- In a robot joint, two magnetic encoder rings are read by one flat circuit board. This part carries the motor's ring and supports the slow output tube that carries the other.
- Datum: the brake's back face, on the joint's axis.
- Motor shaft: 29 mm tail with a 21.5 mm bore and, right to its end, two flats 27.6 mm apart for the brake's disc. It ends 0.5 mm below the datum and turns at up to 3,030 rpm. The brake leaves a 36 mm hole round it.
- Motor ring: bore 41.2 mm, outside 56 mm, 2 mm thick.
- Output tube: 20 mm, in a 20 x 27 x 4 mm ball bearing. Its own ring, 34.4 mm across, rests on the bearing's inner ring and stands 4.5 mm above it.
- Both tracks must lie 9.1 mm above the datum; the sensors hang only 0.3 mm over them.
- It must pull off when the brake is changed.
- 300 a year.

With 0.3 mm under the sensors, the two tracks have to be level by construction. Everything that sets them is therefore turned on one piece of free-cutting steel, which expands with the steel shaft.

A lip stops on the shaft's end, so the shaft fixes the height. The bearing's shoulder is at 0.6 mm: 0.6 + 4 + 4.5 = 9.1. The motor ring's ledge is at 7.1 mm: 7.1 + 2 = 9.1. Ledge and shoulder are each held to 0.05 mm from the stop.

The 29 mm bore, to H6, grips 9 mm of the tail, on the four fifths of its round that the flats leave. That is enough to run true with a weak retaining compound, which lets go when pulled. The skirt round it is 34.6 mm and turns in the brake's 36 mm hole with 0.7 mm all round.

Above the bearing the hollow opens to 36.2 mm, so the slow ring turns inside the hub with 0.9 mm all round.

CAD program (FreeCAD, mm):

```python
"""Encoder hub 29. Goes over the shaft's ground tail until it stops on the shaft's end. It carries the motor's ring on a ledge, and the tube's bearing; z = 0 is the back of the brake."""

import FreeCAD as App
import Part
from FreeCAD import Vector

SLIP = 0.02
MOTOR_TRACK = 24.3
TRACK_W = 7.4
TRACK_T = 2
TRACK_Z = 9.1
HUB_SEAT, HUB_BEARING_Z, HUB_LEDGE = -0.5, 0.6, 2  # the hub stops on the shaft's end, the motor's ring on the hub's ledge, and the joint's ring on the bearing's inner ring

bearing = (6806, 30, 42)  # number, bore, outside
tube_d = 20
tube_bearing = (6704, 27, 4)  # number, outside, width
hub_l = 9  # the encoder hub's hold on the shaft
shaft_bore = tube_d + 1.5
tail_d = bearing[1] - 1


def turned(*points):
    """A body of revolution about z, from corners (radius, z). A third number chamfers the corner."""
    corners = [Vector(p[0], 0, p[1]) for p in points]
    stops = []
    for k, point in enumerate(points):
        before, here, after = corners[k - 1], corners[k], corners[(k + 1) % len(corners)]
        if len(point) > 2:
            size = point[2]
            stops.append(here + (before - here).normalize() * size)
            stops.append(here + (after - here).normalize() * size)
        else:
            stops.append(here)
    face = Part.Face(Part.makePolygon(stops + stops[:1]))
    return face.revolve(Vector(0, 0, 0), Vector(0, 0, 1), 360)


skirt, lip_r, seat, pilot = bearing[1] / 2 + 2.3, shaft_bore / 2 + 0.25, (tube_bearing[1] - 0.01) / 2, MOTOR_TRACK - (TRACK_W + SLIP) / 2
low, ledge, mouth, shoulder = HUB_SEAT - hub_l, TRACK_Z - TRACK_T, HUB_BEARING_Z + tube_bearing[2], tube_bearing[1] / 2 - 1

result = turned(
    (tail_d / 2, low, 0.3), (skirt, low, 0.3), (skirt, 2), (pilot + HUB_LEDGE, 2, 0.3), (pilot + HUB_LEDGE, ledge), (pilot, ledge), (pilot, TRACK_Z - 0.5, 0.3),
    (pilot - 2.5, TRACK_Z - 0.5), (pilot - 2.5, mouth), (seat, mouth, 0.3), (seat, HUB_BEARING_Z), (shoulder, HUB_BEARING_Z), (shoulder, HUB_BEARING_Z - 0.3),
    (lip_r, HUB_BEARING_Z - 0.3), (lip_r, HUB_SEAT), (tail_d / 2, HUB_SEAT))
Part.show(result)
```
